Screws M3 x 8 with heads 5.6 wide and 2.4 high come off a vibrating bowl's wall onto a flat steel track, where they should hang in a 3.4 slot; this block steers them over the slot and uses compressed air, 6 bar at most, to blow those that lie there back toward the bowl. Measured from the slot's middle line (y = 0, outward positive) and the track's top (z = 0), with x along the travel, the slot starts at x 14 and the bowl's wall ends at x 4, its foot at y 6 and leaning outward by 28°. The block stands on the track, held by two M3 x 25 screws at (14.5, 10) and (31, 10) that pass through 13 of track into inserts 6 long, and takes its air from a flow valve with 3.5 of M5 thread on its outer side; it shakes at 100 Hz, and we build 200 a year.

The air has to tell a hanging screw from a lying one, and height does most of that. Two 1.5 bores lie 3.6 above the track, so their lower edge is at 2.85, which is 0.45 over a hanging 2.4 head, while a lying 5.6 head stands in the stream. The air widens by about 1 in 5 on each side, though: from the bores' mouths at y 4 it is down to about 2.05 at the slot's middle, and brushes the hanging heads too. The slot holds their shanks against the sideways push, but not against lifting, so open the flow valve only until the lying screws go, and check that the hanging ones stay down.

The front face is at y 3. A hanging head reaches 2.8, or 3.0 with its shank against the slot's side, so the face guides without pinching. The nose starts at y 9, where the leaning wall is at 5.6 height, so no lying screw meets a step; it then brings them in at about 25°.

One valve feeds both jets through a groove in the underside, which the track closes, so no long cross-hole needs a plug.

The screw heads seat 6 above the track: 25 - 6 - 13 leaves 6 in the inserts. At 200 a year I mill the block from C45 bar, which takes the sliding screws and a small M5 thread, and blacken it.

CAD program (build123d, mm):

```python
"""Outlet guide. Its nose leads the screws from the bowl's wall over the slot; its two air jets blow back what doesn't hang there."""

from build123d import *

UP = (0, 0, 1)
DOWN = (0, 0, -1)
BACK = (0, 1, 0)
FRONT = (0, -1, 0)
LOW, HIGH = (Align.CENTER, Align.CENTER, Align.MIN), (Align.CENTER, Align.CENTER, Align.MAX)
CUT = Mode.SUBTRACT


def about(width, middle=0):
    return middle - width / 2, middle + width / 2


def rectangle(xs, ys, radius=0):
    return [(x, y, radius) if radius else (x, y) for x, y in ((xs[0], ys[0]), (xs[1], ys[0]), (xs[1], ys[1]), (xs[0], ys[1]))]


def seat(x, y, z, out=UP, along=None):
    """Where a screw or fitting bears: its z points out of the work, its x along a slot."""
    return Location(Plane((x, y, z), x_dir=along, z_dir=out))


PITCH = {3: 0.5, 4: 0.7, 5: 0.8, 6: 1, 8: 1.25, 10: 1.5, 12: 1.75}
CLEAR = {3: 3.4, 4: 4.5, 5: 5.5, 6: 6.6, 8: 9, 10: 11, 12: 13.5}
CAP_HEAD = {3: 5.5, 4: 7, 5: 8.5, 6: 10, 8: 13}
INSERT_X = (4, 56)
JET_X, JET_Y, JET_H, NOSE_X, NOSE_Y = (10, 41), (3, 17), 16, 17, (9, 10)  # the nose begins behind the bowl's wall
JET_SCREWS = [seat(x, 10, 6) for x in (14.5, 31)]
JET_PORT, JET_D, JET_Z = seat(23, JET_Y[1], 8, BACK, DOWN), 1.5, 3.6  # the jets lie low, to pass over the M3 heads that hang and strike the screws that lie
JET_MOUTHS = [seat(JET_PORT.position.X + x, JET_Y[0], JET_Z, FRONT) for x in (0, 7)], 5, 1
GALLERY_X, GALLERY_Y, GALLERY_W, GALLERY_H, JET_FEED = (21, 32), 6.15, 2.4, 4.5, 2  # a groove in the guide's underside feeds both jets
JET_RISER = [seat(JET_PORT.position.X, GALLERY_Y, 0, DOWN)], JET_FEED, JET_PORT.position.Z + 1.5


def outline(plane, points):
    """A closed sketch through (x, y) or (x, y, corner radius)."""
    with BuildSketch(plane, mode=Mode.PRIVATE) as sketch:
        Polygon(*[point[:2] for point in points], align=None)
        for x, y, radius in (point for point in points if len(point) == 3):
            fillet(sketch.vertices().sort_by_distance((x, y, 0))[0], radius)
    return sketch.sketch


def prism(plane, points, height, mode=Mode.ADD):
    extrude(outline(plane, points), amount=height, dir=plane.z_dir, mode=mode)


def block(xs, ys, zs, mode=Mode.ADD, radius=0, frame=Pos()):
    prism(Plane(frame).offset(min(zs)), rectangle(xs, ys, radius), abs(zs[1] - zs[0]), mode)


def drill(seats, d, depth, mode=CUT):
    with Locations(*seats):
        Cylinder(d / 2, depth, align=HIGH, mode=mode)


def boss(seats, d, height, mode=Mode.ADD):
    with Locations(*seats):
        Cylinder(d / 2, height, align=LOW, mode=mode)


def tap_drill(d, pitch=None):
    return round(d - (pitch or PITCH[d]) + 0.01, 1)


def tap(seats, d, screw_length, pitch=None):
    """A blind thread for a screw of that length, with the tap drill running on under it."""
    drill(seats, d, screw_length + 1.5 * (pitch or PITCH[d]))
    drill(seats, tap_drill(d, pitch), screw_length + 3.5 * (pitch or PITCH[d]))


def counterbore(seats, d, depth, head_room):
    drill(seats, CLEAR[d], depth)
    boss(seats, CAP_HEAD[d] + 1, head_room, CUT)


(x0, x1), (y0, y1), tip = JET_X, JET_Y, INSERT_X[0] + 0.2
with BuildPart() as guide:
    prism(Plane.XY, [(tip, NOSE_Y[0]), (NOSE_X, y0, 10), (x1, y0), (x1, y1), (x0, y1), (x0, NOSE_Y[1], 3.5), (tip, NOSE_Y[1])], JET_H)
    counterbore(JET_SCREWS, 3, JET_H, JET_H)
    tap([JET_PORT], 5, 4)
    drill([JET_PORT], JET_FEED, y1 - GALLERY_Y)
    drill(*JET_RISER)
    block(GALLERY_X, about(GALLERY_W, GALLERY_Y), (0, GALLERY_H), CUT, radius=1.1)
    drill(*JET_MOUTHS)
    drill(JET_MOUTHS[0], JET_D, GALLERY_Y - y0)

result = guide.part
```
